Design the arm that carries a boiler drum's manhole cover when it is unbolted and swung inward by hand, through at least 90°. From the centre of the cover's seat in the drum end, the cover's flat back lies 53 mm inward, and an upright hinge pin of 20 mm stands 250 mm to one side and 85 mm inward. The arm rests on a fixed lug whose top is level with that centre; the pin's collar is 26 mm above the lug. The cover is an oval of 450 × 349 mm with its long side level, and weighs 56 kg. In service drum pressure seats it, and the arm must not hold it off its gasket. It lives in water and steam at 262 °C. We need 48 a year.

A flat profile reaches from pin to cover, so I cut it from 25 mm S355 plate and drill the eye. That fills the 26 mm between lug and collar with 1 mm to spare.

The bar is 44 mm wide. Over its last 125 mm a foot rises 32 mm from the pin's level to meet the cover's back, which gives a long weld near the cover's centre.

The cover's weight bends the plate across its thickness: 56 × 9.81 × 250 = 137,000 N mm at the pin. Beside the eye 23 mm of width remains, with a section modulus of 23 × 25² / 6 = 2,400 mm³, so the stress is 57 MPa.

The eye is 21 mm on a 20 mm pin. That play lets pressure push the cover flat onto its gasket. The price is a cover that sags slightly when free and must be steadied by hand.

The model, in build123d:

```python
"""Manhole arm.

The origin lies on the hinge pin's axis, in the arm's upper face.
X points away from the cover's centre, Y out of the drum, and Z down to the lug.
"""

from build123d import *

COVER_T = 50
GASKET_T = 3
COVER_HINGE = (250, -85)
HINGE_EYE = 21
HINGE_PLATE_T = 25


def corners(u0, u1, v0, v1):
    return [(u0, v0), (u1, v0), (u1, v1), (u0, v1)]


reach, back = COVER_HINGE[0], -GASKET_T - COVER_T - COVER_HINGE[1]
with BuildPart() as part:
    with BuildSketch():
        with Locations((-reach / 2, 0)):
            SlotCenterToCenter(reach, 44)
        Polygon(*corners(-reach, -reach / 2, 0, back), align=None)
        Circle(HINGE_EYE / 2, mode=Mode.SUBTRACT)
    extrude(amount=HINGE_PLATE_T)

result = part.part
```
